- Front half of a crash sensor between a robot and its welding torch. The torch's holder is pressed forward into it, and must be able to tilt by 8° and return.
- Datum: the joint with the rear half; distances run forward.
- The rear half has a spigot 61.96 mm across and 4 mm long, and four M4 screws on a 71 mm circle.
- The holder's disc is 60.8 mm across, with its front face at 22 mm. A 34 mm neck runs forward from it.
- Three hardened vee seats with 4 mm press-in shanks, 5 mm long, take the holder's balls. They stand on a face at 29 mm, at 25 mm radius, 15°, 135° and 255° from a screw.
- A rubber boot grips the outside with a bead 2.8 mm wide and 68.3 mm inside.
- The spring force is 320 N at rest, and grows by 17 N for each millimetre that the holder is pushed back; spatter and dust.
- Yearly: 1,000.

The place of the three seats decides where the torch returns, so they and the joint's bore belong in one stiff piece. I turn it from 6061-T6 tube and paint it black.

It is a cup 80 mm across with a 62 mm bore. The bore centres on the spigot and leaves 0.6 mm round the disc, so that the disc can tilt. The 9 mm wall has room for M4 threads with 2.5 mm of metal on each side.

The front wall is 11 mm thick. Reamed 4 mm holes, 5.5 mm deep, take the vees from inside and don't break through. At rest each seat carries 320 ÷ 3 = 107 N. In a tilt the holder can rock on one ball, and that seat then carries the whole spring force: at 8° about 320 + 17 x 25 x sin 8° = 380 N. Under the vee's 8 mm head that presses on the aluminium with only 10 MPa.

The front opening is 42 mm, 4 mm clear of the neck. At 8° the neck moves about 16 x sin 8° = 2.2 mm at the outer face.

Outside, the front steps down to 70.4 mm. A groove 3 mm wide with a 68.4 mm floor holds the boot's bead against the step.

The part in CadQuery (millimetres):

```python
"""Sensor housing."""

import math
import cadquery as cq

LEAD_IN = 0.5
SENSOR_SPLIT = 252
SENSOR_WAIST = 274
SENSOR_SEAT = 281
PITCHES = {3: 0.5, 4: 0.7, 5: 0.8, 6: 1, 8: 1.25, 10: 1.5, 12: 1.75, 16: 2}


def pilot_hole(d, depth, kind):
    """Diameter and depth of the drill that goes before a tap or a reamer."""
    if kind == "tapped":
        pitch = PITCHES[d]
        return round(d - pitch + 0.01, 1), depth + 3 * pitch
    return d - 0.2, depth + 1


def hole_cutter(d, depth, kind):
    """A "tapped" or "reamed" hole that runs up from the origin."""
    core, deep = pilot_hole(d, depth, kind)
    tip = deep + core / 2 * math.tan(math.radians(20))
    return (
        cq.Workplane("XZ")
        .polyline([(0, 0), (d / 2, 0), (d / 2, depth), (core / 2, depth), (core / 2, deep), (0, tip)])
        .close()
        .revolve(360, (0, 0, 0), (0, 1, 0))
        .val()
    )


SEAT_R = 25
HOUSING_WAIST = SENSOR_WAIST - SENSOR_SPLIT
HOUSING_SEAT = SENSOR_SEAT - SENSOR_SPLIT

# A turned profile of (radius, z), anticlockwise, with a lead-in on each square outside corner.
SENSOR_HOUSING = [
    (31, LEAD_IN),
    (31 + LEAD_IN, 0),
    (40 - LEAD_IN, 0),
    (40, LEAD_IN),
    (40, HOUSING_WAIST - LEAD_IN),
    (40 - LEAD_IN, HOUSING_WAIST),
    (35.2, HOUSING_WAIST),
    (35.2, 32),
    (33, 40),
    (21 + LEAD_IN, 40),
    (21, 40 - LEAD_IN),
    (21, HOUSING_SEAT + LEAD_IN),
    (21 + LEAD_IN, HOUSING_SEAT),
    (31, HOUSING_SEAT),
]

piece = cq.Workplane("XZ").polyline(SENSOR_HOUSING).close().revolve(360, (0, 0, 0), (0, 1, 0))

boot_groove = cq.Workplane("XY", origin=(0, 0, HOUSING_WAIST)).circle(36).circle(34.2).extrude(3)

screw = hole_cutter(4, 10, "tapped")
screws = cq.Workplane("XY").polarArray(71 / 2, 0, 360, 4).eachpoint(lambda loc: screw.moved(loc))

seat_vee = hole_cutter(4, 5.5, "reamed")
seat_vees = (
    cq.Workplane("XY", origin=(0, 0, HOUSING_SEAT))
    .polarArray(SEAT_R, 15, 360, 3)
    .eachpoint(lambda loc: seat_vee.moved(loc))
)

result = piece.cut(boot_groove).cut(screws).cut(seat_vees)
```
